Three live contacts, called stabs, pass through the steel floor of a switch unit into a bus duct. This part carries and insulates them: 3,000 a year.

Heights are from the floor's upper face. The floor is 1.5 mm thick, with three windows at 56 mm pitch, 31 mm along the unit and 30 mm across. Midway between them stand two M4 standoffs, 7.1 mm across and 4.5 mm high.

Each stab hangs from a copper strap, 12 x 2.5 mm, whose underside lies at 18 mm. The strap comes from one side and ends 16 mm past the window's centre. The stab is 20 mm along the unit and 19 mm across at its top, narrowing downward. A cover plate for the straps rests on this part at 19.5 mm.

Unplugging drags each stab toward the duct with about 2 × 25 N × 0.3 = 15 N. Live metal needs 12.7 mm to steel, or insulation between. The test is 1,500 V for a minute.

Each window leaves only 5.5 mm between the stab's sides and the steel, less than the 12.7 mm wanted in air. The block therefore has three necks, 30 x 29 mm, that line the windows and end 12.5 mm below the floor. Through the windows, any path from stab to floor must go round a neck's end.

The necks also locate the block, with 0.5 mm a side. The holes over the standoffs are 8.4 mm, loose enough not to compete.

Grooves 12.4 mm wide and 1.5 mm deep hold the straps in line. They run past each opening, so the strap rests on both edges when unplugging drags it down.

It is compression moulded in phenolic, which does not melt beside a hot joint. One moulding keeps all three poles at 56 mm. Between the poles it is cored from below to a 4 mm roof, which avoids thick lumps that cure slowly. Draft is 1°, and there are no moulded threads.

The part in CadQuery (millimetres):

```python
"""Stab block."""

from math import radians, tan
import cadquery as cq

SHEET = 1.5
PLAY = 0.4
STANDOFF_H = 6
STANDOFF_ROOM = 8.4
SET_HOLE = 5  # clears an M4 screw; the necks put the block in line
PITCH = 56
POLES = (-PITCH, 0, PITCH)
BETWEEN = (-PITCH / 2, PITCH / 2)
UNDERLAY = 0.5
BLOCK_W = 148
BLOCK_H = 19
ROOF = 4
WALL = 3.5
DRAFT = 1
WELL = 10
STAB_X, STAB_BLOCK_L, STAB_BLOCK_H = 286, 40, UNDERLAY + BLOCK_H  # level with the next block, which stands on a 0.5 mm insulating underlay
NECK_L, NECK_W, NECK_H = 30, 29, 14  # necks that take the stabs through the floor
BAR_W = 12
BAR_SINK = 1.5
STRAP_END = STAB_X + 16


def row(x, ys=POLES):
    return [(x, y) for y in ys]


def rounded(length, width, radius, places):
    """A rounded rectangle at each place."""
    return cq.Sketch().push(places).rect(length, width).reset().vertices().fillet(radius)


def chambers():
    """Chambers cored from below, on both sides of the web and boss between two poles."""
    side = STAB_BLOCK_L / 2 - WALL
    boss = WELL / 2 + WALL
    near = (NECK_W + 1) / 2
    far = PITCH / 2 - WALL / 2
    edge = PITCH / 2 - boss
    r = 2
    return (
        cq.Workplane("XY")
        .moveTo(-side, near)
        .lineTo(side, near)
        .lineTo(side, far)
        .lineTo(boss, far)
        .lineTo(boss, edge + r)
        .tangentArcPoint((boss - r, edge), relative=False)
        .lineTo(r - boss, edge)
        .tangentArcPoint((-boss, edge + r), relative=False)
        .lineTo(-boss, far)
        .lineTo(-side, far)
        .close()
        .extrude(STAB_BLOCK_H - ROOF, taper=DRAFT)
        .mirror("XZ", (0, PITCH / 2, 0), union=True)
        .mirror("XZ", union=True)
    )


def screw_holes(x, depth, d=SET_HOLE):
    """Two holes between the poles, cored from below."""
    core = cq.Solid.makeCone(d / 2 + depth * tan(radians(DRAFT)), d / 2, depth)
    return cq.Workplane("XY").pushPoints(row(x, BETWEEN)).eachpoint(lambda loc: core.moved(loc))


def seats(start, end, width=BAR_W, depth=BAR_SINK):
    """A recess in the top for each pole: a groove that keeps the strap from turning, or a wider mouth for the stab's opening."""
    return (
        cq.Workplane("XY", origin=(0, 0, STAB_BLOCK_H - depth))
        .pushPoints(row((start + end) / 2))
        .box(end - start + PLAY, width + PLAY, depth, centered=(True, True, False))
    )


block = (
    cq.Workplane("XY")
    .placeSketch(rounded(STAB_BLOCK_L, BLOCK_W, 1.5, [(0, 0)]))
    .extrude(STAB_BLOCK_H, taper=DRAFT)
    .cut(chambers())
    .cut(screw_holes(0, STAB_BLOCK_H))
    .cut(screw_holes(0, STANDOFF_H - SHEET + PLAY, STANDOFF_ROOM))
)

necks = (
    cq.Workplane("XY")
    .workplane(invert=True)
    .placeSketch(rounded(NECK_L, NECK_W, 3, row(0)))
    .extrude(NECK_H, taper=DRAFT)
)
passages = (
    cq.Workplane("XY", origin=(0, 0, -NECK_H))
    .placeSketch(rounded(NECK_L - 2 * WALL, NECK_W - 2 * WALL, 1.5, row(0)))
    .extrude(NECK_H + STAB_BLOCK_H, taper=DRAFT)
)

result = (
    block.union(necks)
    .cut(passages)
    .cut(seats(WALL - NECK_L / 2, NECK_L / 2 - WALL, NECK_W - 2 * WALL))
    .cut(seats(-STAB_BLOCK_L, STRAP_END - STAB_X))
)
```
